A camera dolly's bogie swivels on a vertical kingpin that passes through two decks. This part holds the kingpin's bearings and keeps the decks apart.

Heights are from the lower deck's top face.
- Decks: −18 to 0 and 32 to 50, each with a 32 mm bore.
- Lower bearing 6902 (15 × 28 × 7), −18 to −11: fixes the kingpin's height.
- Upper bearing 6802 (15 × 24 × 5), 45 to 50: must be free to move along the axis.
- Between them turns a sleeve of 20 mm diameter; above the upper bearing a washer of 20 mm reaches 60.
- A cap of 45 mm diameter stands on the upper deck and clamps it. It is threaded M30 × 1.5 over its first 9 mm and is open inside to 12 mm.
- Load: up to 1.75 kN sideways on the lower bearing.
- 80 a year, for indoor use.

Everything here is round and on one axis, so I turn it from 6061 bar and anodise it. Each bearing seat is bored together with the spigot around it, which puts the bearing in line with its deck's bore.

A 45 mm collar, 32 mm long, fills the gap and gives each deck a ledge 6 mm wide. The upper spigot ends 0.5 mm below the deck's top, so the cap presses on the deck and not on the housing.

The lower seat is 27.98 mm, a press fit, and the bearing stops on a shoulder. 1.75 kN on 28 × 7 mm is 9 N/mm², which suits aluminium. The upper seat is 24.01 mm and its shoulder lies 0.2 mm below the bearing, so the two bearings can't be forced against each other. A 21 mm bore clears the sleeve by 0.5 mm all round. The thread's undercut leaves a wall of 1.8 mm.

The model, in FreeCAD:

```python
"""Pivot housing. The collar between the decks; z = 0 on the lower deck. The lower bearing is pressed in and locates; the upper one floats, 0.2 off its shoulder."""

import FreeCAD as App
import Part
from FreeCAD import Vector

LEAD = 0.5
PRESS = 0.02
DECK_T = 18
DECK_GAP = 32
COLLAR_D = 45
SPIGOT_D = 32
CAP_THREAD = 30


def section(corners):
    """The half section of a turned piece through corners (diameter, z) or (diameter, z, chamfer)."""
    points, out = [Vector(c[0] / 2, 0, c[1]) for c in corners], []
    for k, (point, corner) in enumerate(zip(points, corners)):
        others = (points[k - 1], points[(k + 1) % len(points)])
        out += [point + (other - point).normalize() * corner[2] for other in others] if len(corner) > 2 else [point]
    return Part.Face(Part.makePolygon(out + [out[0]]))


BEARINGS = {"6001": (12, 28, 8), "6802": (15, 24, 5), "6902": (15, 28, 7), "6804": (20, 32, 7), "608": (8, 22, 7), "61814": (70, 90, 10), "61810": (50, 65, 7)}

(_, lower, foot), (_, upper, head) = BEARINGS["6902"], BEARINGS["6802"]
fit, neck, top = SPIGOT_D - 0.04, DECK_GAP + DECK_T, DECK_GAP + DECK_T + 11
profile = section([(lower - PRESS, -DECK_T, LEAD), (fit, -DECK_T, LEAD), (fit, 0), (COLLAR_D, 0, LEAD), (COLLAR_D, DECK_GAP, LEAD), (fit, DECK_GAP),
                   (fit, neck - 0.5, LEAD), (27.6, neck - 0.5), (27.6, neck + 2.5), (CAP_THREAD, neck + 2.5), (CAP_THREAD, top, 1), (upper + 0.01, top, LEAD),
                   (upper + 0.01, neck - head - 0.2), (21, neck - head - 0.2), (21, foot - DECK_T), (lower - PRESS, foot - DECK_T)])
housing = Part.makeSolid(profile.revolve(Vector(0, 0, 0), Vector(0, 0, 1), 360).Shells[0])

result = housing
Part.show(result)
```
